This part joins a hub motor to a rubber tyre on a small robot. Datum: the motor's mounting face, z 0, positive outward.

- Mounting face: 42 mm across, with a 22 mm spigot 3 mm high and six M3 threads on a 16 mm radius.
- The motor's drum, 88 mm across, reaches from z -39 to z -2.5 and turns with this part.
- Tyre: bonded on a seat of 106 mm diameter and 45 mm width, centred at z -18, between flanges of 113 mm.
- Nothing may stand beyond z 10, where the tyre's sidewall protects it.
- Load: 127 N at the tyre in a landing, and 2.8 N m of drive torque.
- The screws must stay tight for years without retightening.
- The wheel's face is in view and should look open.
- 200 a year, with no mould available for this part.

The shape is a deep barrel with a spoked face at one end. Milling it from solid would turn most of the block into chips, and a mould is ruled out, so it is sintered in PA12.

The barrel's wall is 2.5 mm and leaves 6.5 mm round the drum. At the root of the inner flange, the flared mouth, 104 mm across, thins it to 1.8 mm. A mouth of 108 mm would leave only 0.9 mm there, which is little for an edge that holds the tyre sideways. The face is 5.5 mm thick and carries five spokes, 12 mm wide and set off the radius. The tyre's middle lies well inside the face, so a landing bends the spokes sideways. A rib on each one, 8 mm wide and 2.5 mm high, stiffens them in that direction and ends at z 8, inside the tyre's cover. The windows have 3 mm corners and blended edges, which keeps stress from gathering there.

Nylon creeps under a screw head and would lose the clamping force. The six holes are therefore 5 mm, with shallow counterbores, for headed steel sleeves. The screws clamp steel against the motor, and friction there carries the torque. The centre bore has 0.3 mm of play on the spigot.

The part in build123d (millimetres):

```python
"""Rim. Here z is counted from the robot's centre plane: the motor's mounting face, z 0 in the brief, lies at z 167."""

import math
from collections import namedtuple
from build123d import *

PITCH = {2: 0.4, 2.5: 0.45, 3: 0.5, 4: 0.7, 5: 0.8, 6: 1.0}
DOWN = (Align.CENTER, Align.CENTER, Align.MAX)
Holes = namedtuple("Holes", "kind at mouth way d depth through sink counterbore", defaults=(False, 0, None))
Round = namedtuple("Round", "radius")  # a corner is (x, y), (x, y, chamfer) or (x, y, Round(radius))


def sin(angle):
    return math.sin(math.radians(angle))


def cos(angle):
    return math.cos(math.radians(angle))


def polar(radius, *angles):
    return [(radius * cos(a), radius * sin(a)) for a in angles]


def spaced(count, first=0):
    return [first + 360 * k / count for k in range(count)]


def pilot(holes):
    """Diameter and depth of the drilled hole under a tap or a reamer."""
    if holes.kind == "tap":
        return holes.d - PITCH[holes.d], holes.depth + 2.5 * PITCH[holes.d]
    return holes.d - 0.2, holes.depth + 0.6


def drill(*patterns):
    """Cuts patterns of drilled, reamed or tapped holes into the part that is being built."""
    for h in patterns:
        with Locations(*[Location((x, y, h.mouth), (0 if h.way < 0 else 180, 0, 0)) for x, y in h.at]):
            Cylinder(h.d / 2, h.depth, align=DOWN, mode=Mode.SUBTRACT)
            if h.kind != "drill" and not h.through:
                Cylinder(pilot(h)[0] / 2, pilot(h)[1], align=DOWN, mode=Mode.SUBTRACT)
            if h.sink:
                Cone(h.d / 2, h.sink / 2, (h.sink - h.d) / 2, align=DOWN, mode=Mode.SUBTRACT)
            if h.counterbore:
                Cylinder(h.counterbore[0] / 2, h.counterbore[1], align=DOWN, mode=Mode.SUBTRACT)


def figure(corners, plane=Plane.XY):
    """A sketch through the corners, with their chamfers and radii."""
    with BuildSketch(plane) as sketch:
        with BuildLine():
            Polyline(*[c[:2] for c in corners], close=True)
        make_face()
        for x, y, size in [c for c in corners if len(c) == 3]:
            corner = sketch.vertices().sort_by_distance((x, y, 0))[0]
            fillet(corner, size.radius) if isinstance(size, Round) else chamfer(corner, size)
    return sketch.sketch


def section(corners):
    """The half section (radius, z) of a round piece."""
    return figure(corners, Plane.XZ)


def level(z):
    return Plane.XY.offset(z)


TRACK = 298
DRUM_OUT = 167
SPIGOT_R = 11
RIM_HUB_R = 21
RIM_SCREWS = polar(16, *spaced(6, 13))
BEAD_R = 53
FLANGE_R = 56.5
BARREL_R = 50.5
BEAD_HALF = 22.5
RIM_HALF = 25
RIM_IN, RIM_OUT, RIM_FACE = TRACK / 2 - RIM_HALF, TRACK / 2 + RIM_HALF, 172.5
SPOKES, SPOKE_OFFSET, SPOKE_WIDTH, SPOKE_RIB, SPOKE_TOP, SPOKE_TIP, SPOKE_HEEL = 5, 16.5, 12, 8, 175, 10, 19
SPOKE_SLIT = 1
WINDOW_EDGE = 1.2  # the blend round each window between the spokes
SLEEVE_D, SLEEVE_HEAD = 5, (7.5, 1)  # each rim screw clamps a headed steel sleeve to the motor, and not the nylon

inner, outer = TRACK / 2 - BEAD_HALF, TRACK / 2 + BEAD_HALF
barrel = [(BEAD_R - 1, RIM_IN), (FLANGE_R, RIM_IN, 0.5), (FLANGE_R, inner), (BEAD_R, inner), (BEAD_R, outer), (FLANGE_R, outer), (FLANGE_R, RIM_OUT, 0.5),
          (BEAD_R, RIM_OUT), (BARREL_R, RIM_FACE - 1), (BARREL_R, RIM_IN + 4)]
near, far = SPOKE_OFFSET - SPOKE_RIB / 2, SPOKE_OFFSET + SPOKE_RIB / 2
with BuildPart() as rim:
    with BuildSketch(level(DRUM_OUT)) as web:
        Circle(BEAD_R - 0.5)
        Circle(BARREL_R - 1, mode=Mode.SUBTRACT)
        Circle(RIM_HUB_R)
        with PolarLocations(0, SPOKES):
            with Locations((-SPOKE_WIDTH / 2, SPOKE_OFFSET)):
                Rectangle(FLANGE_R, SPOKE_WIDTH, align=(Align.MIN, Align.CENTER))
        Circle(BEAD_R - 0.5, mode=Mode.INTERSECT)
        fillet([v for window in web.faces()[0].inner_wires() for v in window.vertices()], 3)
    extrude(amount=RIM_FACE - DRUM_OUT)
    fillet([edge for window in rim.faces().sort_by(Axis.Z)[-1].inner_wires() for edge in window.edges()], WINDOW_EDGE)
    revolve(section(barrel), Axis.Z)
    with BuildSketch(level(RIM_OUT)):
        with PolarLocations(0, SPOKES):
            with Locations((BARREL_R - 5, SPOKE_OFFSET)):
                Rectangle(15, SPOKE_RIB + 2 * SPOKE_SLIT, align=(Align.MIN, Align.CENTER))
    extrude(amount=-SPOKE_SLIT, mode=Mode.SUBTRACT)
    with BuildSketch(level(RIM_FACE - 1)):  # a raised rib on each spoke
        with PolarLocations(0, SPOKES):
            Polygon((SPOKE_HEEL, near), (FLANGE_R, near), (FLANGE_R, far), (SPOKE_TIP, far), align=None)
        Circle(FLANGE_R - 0.6, mode=Mode.INTERSECT)
    extrude(amount=SPOKE_TOP - RIM_FACE + 1)
    drill(Holes("drill", RIM_SCREWS, RIM_FACE, -1, SLEEVE_D, RIM_FACE - DRUM_OUT, counterbore=(SLEEVE_HEAD[0] + 0.3, SLEEVE_HEAD[1])),
          Holes("drill", [(0, 0)], RIM_FACE, -1, 2 * SPIGOT_R + 0.3, RIM_FACE - DRUM_OUT))

result = rim.part
```
